Two label heads stand side by side on common rails and are slid together or apart when a line is set up. A round bar on one head enters this guide on the other and keeps the two in line.

- Datum: the inner face of this head's 12 mm side plate. The guide stands square on it, over a reamed 12 mm hole, and an M8 screw comes through from behind.
- The bar is 19.05 mm in diameter. Its tip is 85 mm from the datum as set, 25 mm with the heads closest and 105 mm with them farthest apart.
- The bar must stay engaged throughout and never touch bottom.
- A housing wall stands 126 mm from the datum.
- Hand force on the guide's mouth: 100 N sideways.
- Dry hall; 60 a year.

The travel sets the lengths. At 122 mm long, the sleeve still holds 17 mm of the bar with the heads farthest apart, and it stays 4 mm short of the wall. The 98 mm bore ends 24 mm from the plate, so the bar's tip keeps 1 mm of clearance at its closest.

A 20 mm bore leaves 0.95 mm of play, enough for two heads that are aligned by their rails. Outside it keeps 25.4 mm bar size. The 2.7 mm wall sees 100 N × 98 mm / 990 mm³ = 10 MPa, so 6061-T6 is ample.

It is turned from bar. An 11.96 mm pilot, 4 mm long, centres it in the plate, and an M8 thread runs in through it, 20 mm deep. The mouth is chamfered 0.5 mm.

The model, in CadQuery:

```python
"""Bar sleeve."""

import cadquery as cq

PITCH = {3: 0.5, 4: 0.7, 5: 0.8, 6: 1, 8: 1.25, 10: 1.5, 12: 1.75, 22: 1.5}
TAP_DRILL = {3: 2.5, 4: 3.3, 5: 4.2, 6: 5, 8: 6.8, 10: 8.5, 22: 20.5}
LEAD = 0.5  # lead-in chamfer of seats and shaft ends
BAR_THREAD = 20
SLEEVE_D, SLEEVE_L, SLEEVE_BORE, SLEEVE_DEEP = 25.4, 122, 20, 98
PILOT = (11.96, 4)


def drill_depth(d, thread):
    return thread + 2 * PITCH[d]


def tapped(at, d, thread):
    """A blind tapped hole at each active location."""
    drill = at.circle(TAP_DRILL[d] / 2).extrude(-drill_depth(d, thread), combine=False)
    return at.hole(d, thread).cut(drill)


sleeve = (
    cq.Workplane("XY")
    .circle(SLEEVE_D / 2)
    .extrude(SLEEVE_L)
    .faces("<Z")
    .workplane()
    .circle(PILOT[0] / 2)
    .extrude(PILOT[1])
    .faces(">Z")
    .workplane()
    .hole(SLEEVE_BORE, SLEEVE_DEEP)
)
sleeve = sleeve.faces("<Z or >Z").edges().chamfer(LEAD)
sleeve = tapped(sleeve.faces("<Z").workplane(), 8, BAR_THREAD)

result = sleeve
```
